We need the leg for a 33 kg drone. It leans outward by 20 degrees, from the hub down to a skid, and four share the load.

Measure from the leg's lower end. It stands in a fitting on the skid, in a 20.2 mm bore 24 mm deep, where an M2.5 bolt crosses it sideways at 19 mm. The skid's axis is 9 mm below the end. At 393 mm a 20.1 mm collar holds it. The upper end fills a 20.1 mm socket, whose floor is at 510 mm. That socket has an open 2.5 mm cross hole, fore and aft, at 495.5 mm, which must stay open through the leg. All three fittings pinch the leg.

Each foot carries 81 N upright, and 162 N in a hard landing. Keep it light; 1,200 a year.

Bending at the collar decides this leg. Of the 162 N in a hard landing, 162 x sin 20° = 55 N acts across it, 402 mm below the collar. That makes 22 N m.

A solid rod would carry weight in its middle for little strength, so I use a 20 x 18 mm tube of phenolic laminate with carbon cloth. Its section modulus is 270 mm³, which gives 82 MPa at the collar, and 41 MPa when the drone just stands. That must be proved by test.

It is sawn to 510 mm and drilled twice, each time through both walls at 2.7 mm: sideways at 19 mm from the lower end for the bolt, and fore and aft at 495.5 mm to match the socket. Both holes lie near the ends, where the moment is small, and none is near the collar. The 1 mm wall means that the fittings may only be pinched lightly.

CAD program (FreeCAD, mm):

```python
"""Strut."""

import FreeCAD as App
import Part
from FreeCAD import Vector
from math import cos, radians, sin


def polar(r, angle):
    return Vector(r * cos(radians(angle)), r * sin(radians(angle)), 0)


CLEAR = {2.5: 2.7, 3: 3.2}
TUBE_WALL = 1
STRUT_D, STRUT_L = 20, 510
MOUNT_SEAT = 4.5
MOUNT_PIN_Z = 19  # a cross hole through mount and strut, left open
TEE_SEAT = 9
TEE_BOLT = 28


def hole(at, along, d, depth):
    """A round hole, as a tool to subtract."""
    return Part.makeCylinder(d / 2, depth, at, along)


STRUT_HOLES = [(TEE_BOLT - TEE_SEAT, CLEAR[2.5], 0), (STRUT_L + MOUNT_SEAT - MOUNT_PIN_Z, CLEAR[2.5], 90)]
d = STRUT_D
length = STRUT_L
cross_holes = STRUT_HOLES

piece = Part.makeCylinder(d / 2, length).cut(Part.makeCylinder(d / 2 - TUBE_WALL, length))
for z, size, angle in cross_holes:
    piece = piece.cut(hole(polar(d, angle) + Vector(0, 0, z), polar(-1, angle), size, 2 * d))

result = piece.removeSplitter()
Part.show(result)
```
